This is the metal centre of a driven wheel on a 10 t cart. Take the wheel's middle plane and axis as datum.

A polyurethane tyre on a steel band is pressed on from outside: 180 mm wide, nominal bore 270 mm, supplied 0.16 mm under that. It wants about 0.25 mm of interference. The axle is 70 mm h6 (69.981 to 70) and carries a key 20 mm wide, centred and 140 mm long with round ends, standing 4.5 mm proud. Spacer rings, 95 mm outside, butt against the centre 75 mm either side of the middle. Bearing housings begin 95 mm from the middle on the side toward the cart's centre, and 97 mm on the outer side.

The wheel carries 52 kN and passes 3,500 N m at peak, at up to 19 rpm, and must never creep on its axle. It is mounted on the axle before the tyre goes on. Dusty floors. 80 a year.

A solid iron blank of 270 x 180 mm weighs about 73 kg, and the finished wheel about 37. At 80 a year a sand casting in ductile iron saves that cutting, and it takes shock better than grey iron.

The rim is 180 mm wide, leaving 5 mm to the nearer housing, and at least 18 mm thick. The hub is 150 mm long, to meet the spacers. A 24 mm disc joins them, with 3° draft and 10 mm radii in the pockets on both sides.

The rim is ground to 270.09 mm, which makes the 0.25 mm fit. The 69.93 mm bore is 0.05 to 0.07 mm tight, so the wheel is heated and shrunk on; this is why the tyre comes later. The keyway is 4.9 mm deep. If the key alone took the peak, 100 kN on 120 x 4.5 mm would be 185 MPa, which the iron bears.

CAD program (CadQuery, mm):

```python
"""Drive wheel."""

import math
import cadquery as cq

WHEEL_W, RIM_D, HUB_W = 180, 270, 150
RIM_T = 18
HUB_D = 134
DISC_T = 24
POCKET_DRAFT = 3
POCKET_R = 10
POCKET_BREAK = 1  # where the turned faces of hub and rim meet the cast pocket
TYRE_PRESS = 0.09  # a band's bore is sold 0.16 under its nominal size, so the true fit is 0.25 tight
AXLE_D = 70
HUB_BORE = AXLE_D - 0.07
KEY_W, KEY_DEPTH = 20, 4.9  # DIN 6885 A: width, depth in hub
EDGE = 1  # lead-in chamfer on each free edge
HUB_STEP = HUB_D / 2 + 12  # in the pocket, where the rim's face steps down to the hub's


def turn(*profiles):
    """Revolves half sections (radius, z) about z."""
    half = cq.Workplane("XZ")
    for points in profiles:
        half = half.polyline(points).close()
    return half.revolve(360, (0, 0, 0), (0, 1, 0))


def wheel_pocket():
    """The cast hollow between hub and rim, on the upper face."""
    lean = math.tan(math.radians(POCKET_DRAFT))
    bottom, top = DISC_T / 2, WHEEL_W / 2

    def hub(z):
        return (HUB_D / 2 + (HUB_W / 2 - z) * lean, z)

    def rim(z):
        return (RIM_D / 2 - RIM_T - (WHEEL_W / 2 - z) * lean, z)

    profile = (
        cq.Sketch()
        .polygon([hub(bottom), rim(bottom), rim(top), hub(top), hub(bottom)])
        .vertices("<Y")
        .fillet(POCKET_R)
    )
    return cq.Workplane("XZ").placeSketch(profile).revolve(360, (0, 0, 0), (0, 1, 0))


rim_r, bore_r = (RIM_D + TYRE_PRESS) / 2, HUB_BORE / 2
rim_z, hub_z = WHEEL_W / 2, HUB_W / 2

wheel = turn([
    (rim_r - EDGE, -rim_z),
    (rim_r, -rim_z + EDGE),
    (rim_r, rim_z - EDGE),
    (rim_r - EDGE, rim_z),
    (HUB_STEP, rim_z),
    (HUB_STEP, hub_z),
    (bore_r + EDGE, hub_z),
    (bore_r, hub_z - EDGE),
    (bore_r, -hub_z + EDGE),
    (bore_r + EDGE, -hub_z),
    (HUB_STEP, -hub_z),
    (HUB_STEP, -rim_z),
])

pocket = wheel_pocket()
wheel = wheel.cut(pocket).cut(pocket.mirror("XY"))

breaks = turn(*[
    [(r - into, face - 2 * POCKET_BREAK), (r + into, face), (r - into, face)]
    for r, face, into in (
        (RIM_D / 2 - RIM_T, rim_z, POCKET_BREAK),
        (HUB_D / 2, hub_z, -POCKET_BREAK),
    )
])
wheel = wheel.cut(breaks).cut(breaks.mirror("XY"))

keyway = cq.Workplane("XY").box(AXLE_D / 2 + KEY_DEPTH, KEY_W, HUB_W, centered=(False, True, True))
wheel = wheel.cut(keyway)

result = wheel
```
